- 120 a year, for a machine whose upper body tips on two pins, one on each side.
- Job: the bearing between the body and one pin.
- Datum: the pin's axis, at the body's outer face.
- Seat in the body: 48 mm H7, 45 mm deep from the datum face.
- Pin: 39.8 mm across. It reaches 45 mm into the body and feeds grease from a cross hole 18 mm inside the datum face.
- The fixed frame's flat face stands 6 mm outside the datum face.
- Load: 13.5 kN across the pin. On a 45° side slope, 5.9 kN also presses the body sideways against the frame.
- Motion: slow tipping through 25°. Dust and rain.

There are two loads here, one across the pin and one along it, so the bush is a sleeve with a flange, turned in one piece from phosphor bronze.

- **Sleeve:** 44 mm deep, 1 mm short of the seat. With the flange the bore is 49 mm long, and 13.5 kN gives 13,500 / (40 × 49) = 6.9 MPa. That suits slow, greased tipping.
- **Bore:** 40 mm, for 0.2 mm of play on the pin. Pressing the bush in closes some of it.
- **Press fit:** 48.08 mm across in the 48 mm seat, with a 0.8 mm lead chamfer.
- **Flange:** 62 mm across and 5 mm thick. It keeps steel off steel on a side slope, at about 3.8 MPa, and leaves 1 mm of side play in the 6 mm gap.
- **Grease:** the pin's cross hole opens inside the sleeve, so the bush needs no hole of its own.

CAD program (CadQuery, mm):

```python
"""Pivot bush."""

import cadquery as cq

TIGHT = {30: 0.06, 48: 0.08, 59.5: 0.09, 60: 0.09, 220: 0.09}  # bushes are so much larger than their seats (H7)
PIVOT_D = 40
PIVOT_BUSH_D = 48
PIVOT_FLANGE = 5
PIVOT_SEAT_L = 45


def flanged_bush(bore, outside, length, flange_d, flange):
    """A bronze bush that goes into its seat toward -z."""
    sleeve = cq.Workplane("XY").circle((outside + TIGHT[outside]) / 2).extrude(-length)
    bush = (
        cq.Workplane("XY")
        .circle(flange_d / 2)
        .extrude(flange)
        .union(sleeve)
        .faces(">Z")
        .workplane()
        .hole(bore)
    )
    inner, outer = cq.selectors.RadiusNthSelector(0), cq.selectors.RadiusNthSelector(-1)
    bush = bush.faces("<Z").edges(inner).chamfer(0.3)
    bush = bush.faces("<Z").edges(outer).chamfer(0.8)
    bush = bush.faces(">Z").edges(outer).chamfer(0.5)
    return bush.faces(">Z").edges(inner).chamfer(0.8)


result = flanged_bush(PIVOT_D, PIVOT_BUSH_D, PIVOT_SEAT_L - 1, 62, PIVOT_FLANGE)
```
